Turned by a handwheel, this part tightens the disc springs that hold a tablet press shut, and then carries their pull, up to about 38 kN, from a steel rod into a thrust bearing. Heights count up from the bearing's washer, which is 40 mm inside and 60 mm outside: the rod's 40 mm shank ends in a shoulder that lies at 3 mm for the weakest setting and must come to a stop at 33 mm for the strongest, and above it an M16x1.5 thread runs on to 58 mm over the shoulder. The handwheel's sleeve starts at 84 mm with a 38 mm socket, 30 mm deep, crossed at 100 mm by an 8 mm pin that passes about 28 N m; the column around is 81 mm in bore, and 60 sets are built a year.

The thread has to turn under full spring load on a steel rod, so I choose aluminium bronze CuAl10, turned and tapped.

The thread is 44 mm long. At the strongest setting 41 mm of it is engaged, about 27 turns, and the flank pressure is 38,000 N / (27.3 x 38.3 mm²) = 36 MPa.

Below the thread, a 40.2 mm well swallows the rod's shank as the nut comes down. Its floor lies at 33 mm and meets the rod's shoulder there, so the nut itself ends the travel at the rated force.

The foot is 60 mm across, like the bearing's washer. A 38 mm spigot on top fits the handwheel's socket, with a cross hole for the pin. Above the thread the bore opens to 18 mm, which leaves room for the rod's end and for a pack of molybdenum paste. The rod's end rises to 91 mm at most, 5 mm short of the pin.

The model, in build123d:

```python
"""Overload nut."""

from build123d import *

X, Y, Z = Vector(1, 0, 0), Vector(0, 1, 0), Vector(0, 0, 1)
HERE = Location()
ADD = Mode.ADD
CUT = Mode.SUBTRACT
PLAY = 0.06  # a running fit, taken off the shaft


def at(x, y, z, way=Z):
    """A place whose own z points along way, and whose own y points up if it can."""
    return Plane((x, y, z), x_dir=X if abs(way.Z) == 1 else Z.cross(way), z_dir=way).location


OVERLOAD_D = 16
NUT_THREAD_Z = 33
NUT_SHOULDER = 84
NUT_PIN_Z = 100
NUT_TOP = 112
NUT_SPIGOT_D = 38


def outline(points):
    """A face through (x, y) or (x, y, corner radius)."""
    with BuildSketch() as s:
        Polygon(*[p[:2] for p in points], align=None)
        for x, y, r in [p for p in points if len(p) == 3]:
            fillet(s.vertices().sort_by_distance((x, y, 0))[0], r)
    return s.sketch


def turn(profile, place=HERE, mode=ADD):
    """Revolves (r, z) or (r, z, corner radius) about the place's z."""
    revolve(place * (Plane.XZ * outline(profile)), Axis(place.position, Plane(place).z_dir), mode=mode)


def stepped(z, steps):
    points = []
    for d, to in steps:
        points, z = points + [(d / 2, z), (d / 2, to)], to
    return points


def broken(points, edge):
    """A profile with its two ends chamfered by edge, and its other outer corners by 0.5."""
    result = []
    for a, b, c in zip(*[map(Vector, points[k:]) for k in range(3)]):
        by = edge if 0 in (a.X, c.X) else min(edge, 0.5) * ((b - a).cross(c - b).Z > 0 and min(abs(b - a), abs(c - b)) > 0.9)
        result += [b + (other - b).normalized() * by for other in (a, c)] if by else [b]
    return [points[0], *[(p.X, p.Y) for p in result], points[-1]]


def rounds(z, *steps, place=HERE, edge=0):
    """Round steps (diameter, up to), rising from z."""
    turn(broken([(0, z), *stepped(z, steps), (0, steps[-1][1])], edge), place)


def bore(z, *steps, place=HERE, lead=(0, 0)):
    """A stepped bore; lead chamfers its two mouths."""
    (r0, z0), *middle, (r1, z1) = stepped(z, steps)
    low, high = [(r0 + lead[0], z0), (r0, z0 + lead[0])], [(r1, z1 - lead[1]), (r1 + lead[1], z1)]
    turn([(0, z0), *low[not lead[0]:], *middle, *high[not lead[1]:], (0, z1)], place, CUT)


with BuildPart() as p:
    rounds(0, (60, NUT_SHOULDER), (NUT_SPIGOT_D - PLAY, NUT_TOP), edge=1)
    bore(0, (40.2, NUT_THREAD_Z), (OVERLOAD_D, NUT_THREAD_Z + 44), (18, NUT_TOP))  # at the rated force, the rod's shoulder meets the first floor
    bore(-30, (8, 30), place=at(0, 0, NUT_PIN_Z, Y))

result = p.part
```
